- Hard sleeve for the fixed handle of crimping pliers. The palm bears on it with up to 300 N, and a thin soft pad is moulded onto it there.
- Datum: the tool's opening; X toward the handle's end, Y toward the palm.
- It goes over two steel plates, 11.4 mm across their outer faces. Their lower edge runs from (104, −2.3) to (150.5, −0.5). The upper edge is at y = 11.2 from x = 134 to the end at 150.5, and rises to 12.9 at x = 122. The two corners at the end are rounded to a radius of 5.8 mm.
- Toward the head the plates have a neck, whose upper edge runs from (42, 16.9) to (55.6, 15.7).
- Rivet heads stand 0.3 mm proud at (121.5, 5.6) and (144.3, 5.5).
- Ahead of x = 104 the steel bends in use and must stay free. Up to x = 80 a release tail rises from below.
- Small barbs on the lower edge grip the sleeve.
- The hand must not slip toward the jaws.
- Room: to x = 179; 22 mm thick.
- 100,000 a year.

The sleeve has to squeeze the steel at the rear and leave it alone in front. I mould it in polypropylene, tough enough to be pressed over barbs, on one long core that pulls out toward the head.

The seat is 0.04 mm tight on each side and along the rear edges. Around it the core forms wider rooms with 0.55° of draft: one clears the rivet heads, and one opens the underside up to about x = 80 for the bending steel and the release tail. The core's path slopes by 1.7°, close to the steel's lower edge, which keeps the seat low and leaves at least 1.4 mm of wall under the pad.

A third room opens the seat ahead of x = 104 from 11.32 to 11.6 mm, and wider toward the mouth, which clears the steel by at least 0.1 mm on each side. Without it the seat would be 0.04 mm tight on each side there too, on a strip about 1 mm high along the neck's upper edge and along the steel's lower edge from x = 80 to 104.

Outside, the sleeve is up to 18.6 mm thick, rounder on the palm side. Near the head it rises to about y = 30 as a guard for the hand, cored out so that it does not become a thick lump. The pad's recess is 1 mm deep. The end is closed, 4 mm beyond the steel.

The model, in CadQuery:

```python
"""Fixed grip."""

import math
import cadquery as cq

PLATE_T = 2.5
GAP = 6.4
FACE = GAP / 2 + PLATE_T
PIN_HEAD = 0.3
FIXED_ROWS = [(42, -6.6, 30.5, 8.5), (47, -6.4, 31, 8.6), (52.5, -6.2, 30.2, 8.8), (56, -6.1, 26.4, 9), (60, -5.9, 22.4, 9.2), (66, -5.7, 20.1, 9.3),
              (73, -5.4, 19.4, 9.3), (140, -2.8, 17.3, 8.8), (146, -2.5, 17, 8.7), (150.5, -1.8, 15.4, 8.4), (153.2, 0, 12.6, 7), (154.5, 3.5, 9.5, 3.2)]
FIXED_MOUTH = [(57.5, -9, 0), (51, 6.5, 25), (42.5, 14.5, 3), (54, 34, 0)]
PALM_PAD = [(61, 30, 0), (62.8, 15, 10), (67.5, 5, 3.5), (78, 16.6, 6), (132, 15.2, 9), (142, 8, 10), (160, 7.5, 0), (160, 30, 0)]
PAD_T, MOUTH_R, PINCH, CORE_DRAFT = 1, 1.5, 0.04, 0.55
FIXED_SEAT = [(30, -5.1, 0), (150.6, -0.5 + PINCH, 5.5), (150.6, 11.2 - PINCH, 5.5), (135, 11.2 - PINCH, 5), (124, 13.4, 20),
              (61, 12, 2), (56, 15.7, 2), (30, 18.1, 0)]
FIXED_ROOMS = [([(30, -4.1, 0), (148.5, 0.5, 4), (148.5, 10.2, 4), (134, 10.2, 5), (122, 12, 20), (60, 10.8, 2), (55, 14.8, 2), (30, 17, 0)],
                FACE + PIN_HEAD),  # clears the pins' heads
               ([(30, -12, 0), (82, -12, 0), (80, 0, 0), (30, 0, 0)], FACE + 0.1),  # lets the steel bend, and clears the release tail
               ([(30, -5.2, 0), (104, -2.4, 0), (104, 13.1, 0), (61, 12.1, 2), (56, 15.8, 2), (30, 18.2, 0)], FACE + 0.1),  # opens the seat where the steel bends
               ([(30, 9, 0), (147, 9, 0), (142, 13.7, 4), (63, 16.4, 5), (57, 19.5, 5), (51.5, 24.5, 2), (30, 25, 0)], 2)]  # cores out roof and guard


def rounded(corners, plane="XY", origin=(0, 0, 0)):
    """A closed outline through corners (x, y, radius), the first of them sharp."""
    outline = cq.Workplane(plane, origin=origin).moveTo(*corners[0][:2])
    for before, corner, after in zip(corners, corners[1:], [*corners[2:], corners[0]]):
        point, radius = cq.Vector(*corner[:2]), corner[2]
        if radius == 0:
            outline = outline.lineTo(point.x, point.y)
            continue
        back = (cq.Vector(*before[:2]) - point).normalized()
        ahead = (cq.Vector(*after[:2]) - point).normalized()
        angle = back.getAngle(ahead) / 2
        reach = radius / math.tan(angle)
        start, end = point + back * reach, point + ahead * reach
        middle = point + (back + ahead).normalized() * (radius / math.sin(angle) - radius)
        outline = outline.lineTo(start.x, start.y).threePointArc(middle, end)
    return outline.close()


def grip_half(rows, inset=0):
    """The front half of a grip's body: round on the hand's side, squarer toward the other grip."""
    sections, steps = [], [math.ceil((b[0] - a[0]) / 8) for a, b in zip(rows, rows[1:])]
    even = [[u + (v - u) * k / n for u, v in zip(a, b)] for a, b, n in zip(rows, rows[1:], steps) for k in range(n)]
    for x, inner, outer, half in [*even, rows[-1]]:
        way, half = math.copysign(1, outer - inner), half - inset
        outer, lean = outer - way * inset, way * 0.03 * half
        radius = min(0.92 * half, 0.62 * abs(outer - inner))
        corners = [(inner, 0, 0), (inner + lean, half, 0.33 * radius), (outer - lean, half, radius), (outer, 0, 0)]
        place = x - inset * (x - rows[0][0]) / (rows[-1][0] - rows[0][0])
        sections.append(rounded(corners, "YZ", (place, 0, 0)).val())
    return cq.Workplane(obj=cq.Solid.makeLoft(sections))


def prism(corners, half=12):
    return rounded(corners).extrude(half, both=True)


def grip_skin():
    """The front half of a grip with its pads, solid, with the mouth cut and rounded."""
    line = FIXED_MOUTH
    ahead = [*line, (0, line[-1][1], 0), (0, line[0][1], 0)]
    mouth = cq.Solid.makeLoft([rounded(ahead, origin=p).val() for p in [(0, 0, -1), (0.4, 0, 10)]])

    def on_rim(edge):
        """Whether an edge runs around the mouth on the outer skin, not across the mouth's face."""
        c = edge.Center()
        return c.x < 58 and c.z > 0.05 and (c.z > 7 or not 0 < c.y < 20)

    return grip_half(FIXED_ROWS).cut(cq.Workplane(obj=mouth)).edges().filter(on_rim).fillet(MOUTH_R)


def pad_zone(rows, corners):
    """What lies within the corners, down to a pad's depth."""
    return prism(corners).cut(grip_half(rows, PAD_T))


def room(corners, half):
    """A room in a grip, with draft toward the mouth."""
    mouth, end = min(c[0] for c in corners), max(c[0] for c in corners)
    wide = half + (end - mouth) * math.tan(math.radians(CORE_DRAFT))
    draft = (
        cq.Workplane("XZ")
        .polyline([(mouth, -wide), (end, -half), (end, half), (mouth, wide)])
        .close()
        .extrude(40, both=True)
    )
    return prism(corners).intersect(draft)


def fixed_core():
    core = prism(FIXED_SEAT, FACE - PINCH)
    for r in FIXED_ROOMS:
        core = core.union(room(*r))
    return core


def fixed_sleeve():
    return grip_skin().cut(pad_zone(FIXED_ROWS, PALM_PAD))


half = fixed_sleeve()
tool = fixed_core()

result = half.cut(tool).mirror("XY", union=True)
```
